On a mining crawler the operator stands behind a console full of valves and hoses, and this panel closes the side that faces him. Heights count from the deck. The panel stands against the rear edges of two 8 mm side walls, whose outer faces are 917 apart and which reach up to 438, and against the edge of an 8 mm base plate that lies on the deck. A screwed-on lid with its top at 418 ends 2 in front of the panel. The console is lifted off the deck for major repairs. The panel meets water, grit and knees, but carries none of the valves. Sixty a year.

Nothing hangs on this panel, so it only has to keep out dirt and bear a knock. S235 sheet of 3 mm does that, held along both side walls and the base.

It is one flat rectangle, 917 × 446, cut by laser with no bends. The width is flush with the walls' outer faces. The lower edge stays 1 above the deck, so the console rests on its base plate and not on a sheet edge. The upper edge is at 447, 9 above the walls, and covers their rear corners. It also leaves a rim 29 high behind the lid.

The operator's hands pass over that rim all day, so the edges round both faces are broken by 0.5 before painting. That alone would leave the four short edges across the sheet at its corners square and sharp: two on the rim, and two where hands steady the console as it is lifted off. So all four corners are rounded by 4. The upper rounds end at 443, still 5 above the walls, and the lower ones at 5, behind the edge of the 8 mm base plate, so no gap opens.

The part in CadQuery (millimetres):

```python
"""Console back, drawn lying flat: x runs across the machine, and y is the height above the ground, with the deck at 700."""

import cadquery as cq

EDGE_BREAK = 0.5  # ground off the cut edges that a hand meets, before painting
DECK_W = 1100
DECK_Z = 700
RIM_Z = 1147
SHEET_T = 3
CORNER_R = 4  # leaves no sharp edge across the sheet, on the rim or below
CONSOLE_Y0, CONSOLE_Y1 = SHEET_T - DECK_W / 2, 370

plate = (
    cq.Workplane("XY", origin=(CONSOLE_Y0, DECK_Z + 1, 0))
    .box(CONSOLE_Y1 - CONSOLE_Y0, RIM_Z - (DECK_Z + 1), SHEET_T, centered=False)
    .edges("|Z")
    .fillet(CORNER_R)
    .faces("<Z or >Z")
    .edges()
    .chamfer(EDGE_BREAK)
)

result = plate
```
